In a robot's wrist, a servo motor drives a joint through a toothed belt. This part holds the motor and lets the belt be tensioned.

Origin on the motor's axis in the seat's plane; x along the belt; mm:

- Motor: 3.2 kg, flange 80 square against the part's underside, pilot 70 diameter and 5 high, four 5.5 holes on a circle of 90 at 45°.
- Seat: a recess 88 (x) × 124.4 (y), with corner radii of 11. An 86 × 86 opening in its middle lets the motor hang through. At x = 0 a gap 26 wide parts the ledge at each end of y, for the leads.
- M5 threads in the seat at (±30, ±52). Their screws have washers 10 across and 1 thick, without which the heads would sink into the edges of a slot.
- The motor must shift by 2 each way along x, without turning.
- Two leads, 6 and 5 thick, pass at (0, 51).
- The belt pulls with 250 N at the peak.
- Dry, enclosed. Make 1,200 a year.

The plate bridges the opening and rests on the ledges at both ends of y. It is 84 × 124 mm. In y it has only 0.2 mm of play on each side, so the recess guides it straight; in x it is 4 mm shorter than the recess, which gives the 2 mm each way.

Four slots, 6 mm wide, let it slide past its M5 screws. Tightened to about 5 kN each, these hold roughly 4 × 5,000 × 0.12 = 2,400 N by friction, far above the belt's pull.

The motor's pilot fits a 70 mm bore. Its screws come from below into threads in the plate, and 8 mm of thickness gives them enough thread in 6061-T6. A notch 24 mm wide, open to the edge, passes the leads and leaves 7 mm of metal beside the bore.

The bore's lead-in cone opens at the underside, where the pilot enters; at the top it would leave the pilot a sharp edge to start on. No O-ring has to pass in this dry joint, so the cone is only 0.5 mm deep, and 4.5 of the pilot's 5 mm lie in the cylinder, where a cone of 1.2 mm would leave 3.8. The motor goes on from the cone's side.

The outline is laser-cut from light plate. Bore, threads and slots are machined, since they place the motor.

CAD program (CadQuery, mm):

```python
"""Motor plate."""

import math
import cadquery as cq

SEAT_LEAD, SEAT_ANGLE = 0.5, 30  # the cone at the bore's lower edge, where the pilot enters: its depth, and its angle from the axis
PILOT, PCD, SCREW = 70, 90, 5  # the wrist motor's pilot, and its screws
TAKE_UP = 2
MOTOR_PLATE = (84, 124, 8)
PLATE_SCREWS = (60, 104)
CORNER = 11
CABLE_NOTCH = (0, 51)

width, height, thickness = MOTOR_PLATE

plate = cq.Workplane("XY").rect(width, height).extrude(thickness).edges("|Z").fillet(CORNER)

notch = (
    cq.Workplane("XY")
    .center(CABLE_NOTCH[0], CABLE_NOTCH[1] + 10)
    .rect(24, 38)
    .extrude(thickness)
    .edges("|Z")
    .fillet(6)
)

# motor pilot
mouth = PILOT / 2 + SEAT_LEAD * math.tan(math.radians(SEAT_ANGLE))
pilot = (
    cq.Workplane("XZ")
    .polyline([(0, 0), (mouth, 0), (PILOT / 2, SEAT_LEAD), (PILOT / 2, thickness), (0, thickness)])
    .close()
    .revolve(360, (0, 0), (0, 1))
)

# motor screws
screws = cq.Workplane("XY").polarArray(PCD / 2, 45, 360, 4).circle(SCREW / 2).extrude(thickness)

# tensioning slots
slots = cq.Workplane("XY").rarray(*PLATE_SCREWS, 2, 2).slot2D(2 * TAKE_UP + 6, 6).extrude(thickness)

result = plate.cut(notch).cut(pilot).cut(screws).cut(slots)
```
